Design the plate that carries 55 A from the left end of a resistance coil to the bolts in front of it. Measure from the tie rod's axis and the plate's underside.

Two ceramic bushings clamp it on that axis at 2.5 kN. The lower one has a 37 mm seat and a 24.5 mm spigot.

The coil's tail, FeCrAl ribbon of 7.94 x 3 mm, is welded on. Its flat face stands upright, 37 mm to the right. Its centreline slopes down rearward at 35° and passes 63 mm behind the axis, 12.5 mm up.

Two M6 bolts stand on a 20 mm square centred 48 mm in front, at its rear left and front right corners. They hold a sheet link underneath, or a 6.35 mm rod on top running front to back between them, or both. With a rod, each bolt pulls 2,080 N; a slight bend is acceptable.

Keep within 23 mm of the axis on the left. The coils average 400 °C, and the upper ones in the stack run hotter. 10,000 a year.

One stamping joins three places: the weld behind, the ceramic seat in the middle and the bolts in front. It is stainless 430, 3.04 mm thick, because a zinc coating would spoil the weld and not last beside a coil at 400 °C. The bolted joint is nickel plated for good contact; the ear stays bare for welding.

The ear is bent up in the die, with an inside radius of one thickness. Its face stands 0.08 mm from the ribbon, and its top is 22 mm up, so the sloping tail lies across it. The arm narrows to 14 mm, still 43 mm², or 1.3 A/mm² at 55 A.

Round the spigot the plate is 40 mm wide and covers the 37 mm seat. The 25.5 mm hole leaves 0.5 mm a side for the ceramic's scatter.

The front pad is 40 mm square, with 6.6 mm bolt holes and two spare 9 mm holes. Where it bridges a rod, 2,080 × 10 / 62 = 335 MPa is more than this steel bears without bending a little. That joint has to be tested.

The model, in FreeCAD:

```python
"""Left terminal plate."""

import FreeCAD as App
import Part
from FreeCAD import Vector
from math import cos, radians

CORNER = 2
PLATE = 3.04  # thickness of the sheet
ROD_X = 147
SPIGOT_HOLE = 25.5
TURNS, PITCH, COIL_R = 17, 13, 36
RIBBON_T = 3
TAIL_ANGLE = 55
EAR_W, EAR_H, WELD_GAP = 14, 22, 0.08
PAD, HOLE_PITCH = 40, 20
BOLT_HOLE, SPARE_HOLE = 6.6, 9  # M6 bolts on one diagonal, spare holes on the other
PAD_Y = -48
PLATE_BACK = 10
COIL_ANGLE = 360 * TURNS - 2 * TAIL_ANGLE
COIL_L = PITCH * COIL_ANGLE / 360
EAR_X, EAR_Y = ROD_X - (COIL_L + RIBBON_T + PLATE) / 2 - WELD_GAP, round(COIL_R / cos(radians(TAIL_ANGLE)))  # from the rod
BOLT_HOLES = [(s * HOLE_PITCH / 2, -s * HOLE_PITCH / 2, BOLT_HOLE) for s in (-1, 1)]
PAD_HOLES = BOLT_HOLES + [(dx, -dy, SPARE_HOLE) for dx, dy, _ in BOLT_HOLES]


def pad_holes(x, y, pattern=PAD_HOLES):
    """The holes of a bolted connection."""
    return [Part.makeCylinder(d / 2, PLATE, Vector(x + dx, y + dy, 0)) for dx, dy, d in pattern]


def terminal_outline(side):
    front, back = PAD_Y - PAD / 2, EAR_Y + EAR_W / 2
    return [(side * x, y) for x, y in [(-PAD / 2, back), (-PAD / 2, front), (PAD / 2, front), (PAD / 2, PLATE_BACK), (EAR_W - PAD / 2, back)]]


side = -1

# Flat plate, with its front corners rounded
points = [Vector(x, y, 0) for x, y in terminal_outline(side)]
plate = Part.Face(Part.makePolygon(points + points[:1])).extrude(Vector(0, 0, PLATE))
front_corners = [e for e in plate.Edges
                 if e.BoundBox.ZLength > PLATE / 2 and abs(e.CenterOfMass.y - (PAD_Y - PAD / 2)) < 1e-3]
plate = plate.makeFillet(CORNER, front_corners)
plate = plate.cut([Part.makeCylinder(SPIGOT_HOLE / 2, PLATE)] + pad_holes(0, PAD_Y))

# Ear, bent up from the edge of the plate
outer, inner = EAR_X + PLATE / 2, EAR_X - PLATE / 2
profile = [(PAD / 2, 0), (outer, 0), (outer, EAR_H), (inner, EAR_H), (inner, PLATE), (PAD / 2, PLATE)]
points = [Vector(-side * x, EAR_Y - EAR_W / 2, z) for x, z in profile]
ear = Part.Face(Part.makePolygon(points + points[:1])).extrude(Vector(0, EAR_W, 0))
for x, z, radius in [(outer, 0, 2 * PLATE), (inner, PLATE, PLATE)]:
    middle = Vector(-side * x, EAR_Y, z)
    ear = ear.makeFillet(radius, [e for e in ear.Edges if e.CenterOfMass.distanceToPoint(middle) < 1e-3])

result = plate.fuse(ear).removeSplitter()
Part.show(result)
```
